When a tool's battery pack slides home, a flat blade enters the pack and has to meet a contact on the pack's circuit board. Design the contact.

Datum: the board's top face for heights, and the tip of the blade, fully home, for lengths.
- The blade is tinned brass, 1 mm thick, from 1.9 to 8.4 mm above the board. It runs back 13.2 mm from its tip and may sit 0.4 mm off centre.
- The board is 1.6 mm thick and can be drilled to suit.
- Room: 11 mm back along the blade, 6.7 mm beyond its tip, 9 mm above the board, 10 mm wide.
- It carries 22 A while the tool hammers, without chattering.
- Pushing the pack on must not tip the contact or load one joint alone.
- Three in each pack, 300,000 a year.

Two arms that pinch the blade from both sides keep hold of it under vibration, and on a centred blade their forces cancel. Phosphor bronze gives the spring. It conducts only about a seventh as well as copper, but an arm's section is 3.9 mm², so even 22 A through one arm alone makes only about 0.15 W of heat in it. The fork is stamped and bent from 0.6 mm strip, with inside bends of 1.8 mm, three times the thickness, and then tinned.

Left free, the arms stand 0.17 mm apart at the pinch line. The 1 mm blade opens each by 0.4 mm. Bending from the closed end, an arm would press with about 5.5 N; held rigidly by its soldered leg, 8.8 mm from the pinch line, with about 23 N (3 × 110,000 × 0.117 × 0.41 / 8.8³). The true force lies between, and needs measuring on a soldered contact. Beyond the pinch line the arms flare to a mouth 2.8 mm wide, which catches a blade that is off centre.

With the blade 0.4 mm off centre, one arm opens by 0.8 mm and the other barely touches. The two openings always add up to 0.8 mm, so one arm always presses at least as hard as on a centred blade, and its metal can carry the 22 A alone. The spot where arm and blade touch heats as well, by about 0.5 W for each milliohm, so how warm a single arm gets at 22 A must be measured. Whether an arm opened by 0.8 mm springs back fully must be tested too: held rigidly by its leg, it would reach about 1,000 MPa, more than the bronze bears.

The pinch line lies 7 mm back from the blade's tip. The arms are as high as the blade, 6.5 mm. They are cut free of the board, so they can move.

Only the root reaches down, on three legs 2.2 mm wide: one at the closed end and one under each arm. Soldered through the board, they form a triangle that resists the push of the blade.

The part in CadQuery (millimetres):

```python
"""Contact. A fork that pinches a blade, drawn free. Its root stands on the pack's circuit board, on three soldered legs.

X points up, and the board's top face is at x = 62.1. Z points back along the blade from the fork's closed end; the blade's tip is at z = 6.5.
"""

import math
import cadquery as cq

BLADE_Z = (64, 70.5)
CONTACT_T = 0.6
CONTACT_R = 1.8
CONTACT_BASE = 1.2
CONTACT_LEG = 2.2
CONTACT_ROOT = 4.8
CONTACT_ARM = [(90, 3.5), (23, 6.6), (-53, 2)]  # each bend, and the straight after it; the blade opens each arm by 0.4
CONTACT_HALF = CONTACT_BASE + CONTACT_R + CONTACT_T / 2
GUARD_Z = 60.5

foot, board = GUARD_Z - 1.2, GUARD_Z + 1.6

# the arm's centre line: each joint between a straight and a bend, with its heading
y, z, heading = CONTACT_BASE, CONTACT_T / 2, 0.0
joints = [(y, z, heading)]
for angle, straight in CONTACT_ARM:
    radius = math.copysign(CONTACT_R + CONTACT_T / 2, angle)
    turned = heading + math.radians(angle)
    y += radius * (math.sin(turned) - math.sin(heading))
    z += radius * (math.cos(heading) - math.cos(turned))
    heading = turned
    joints.append((y, z, heading))
    y += straight * math.cos(heading)
    z += straight * math.sin(heading)
    joints.append((y, z, heading))


def side(offset):
    """The joints, moved to one face of the sheet."""
    return [(y - offset * math.sin(a), z + offset * math.cos(a)) for y, z, a in joints]


outer, inner = side(-CONTACT_T / 2), side(CONTACT_T / 2)[::-1]

# half of the fork, out along one face of the sheet and back along the other
profile = cq.Workplane("YZ", origin=(board, 0, 0)).moveTo(0, 0).lineTo(*outer[0])
for bend, end in zip(outer[1::2], outer[2::2]):
    profile = profile.tangentArcPoint(bend, relative=False).lineTo(*end)
profile = profile.lineTo(*inner[0])
for start, bend in zip(inner[1::2], inner[2::2]):
    profile = profile.lineTo(*start).tangentArcPoint(bend, relative=False)
arm = profile.lineTo(0, CONTACT_T).close().extrude(BLADE_Z[1] - board)

# behind the root, the arms start at the height of the blade's lower edge
clearance = cq.Workplane("XY", origin=(foot, 0, CONTACT_ROOT)).box(
    BLADE_Z[0] - foot, 20, 20 - CONTACT_ROOT, centered=(False, True, False)
)

# the three soldered legs
middle_leg = cq.Workplane("XY", origin=(foot, 0, 0)).box(
    board - foot, CONTACT_LEG, CONTACT_T, centered=(False, True, False)
)
side_legs = (
    cq.Workplane("XY", origin=(foot, 0, CONTACT_ROOT - CONTACT_LEG))
    .pushPoints([(0, -CONTACT_HALF), (0, CONTACT_HALF)])
    .box(board - foot, CONTACT_T, CONTACT_LEG, centered=(False, True, False))
)

result = arm.mirror("XZ", union=True).cut(clearance).union(middle_leg).union(side_legs)
```
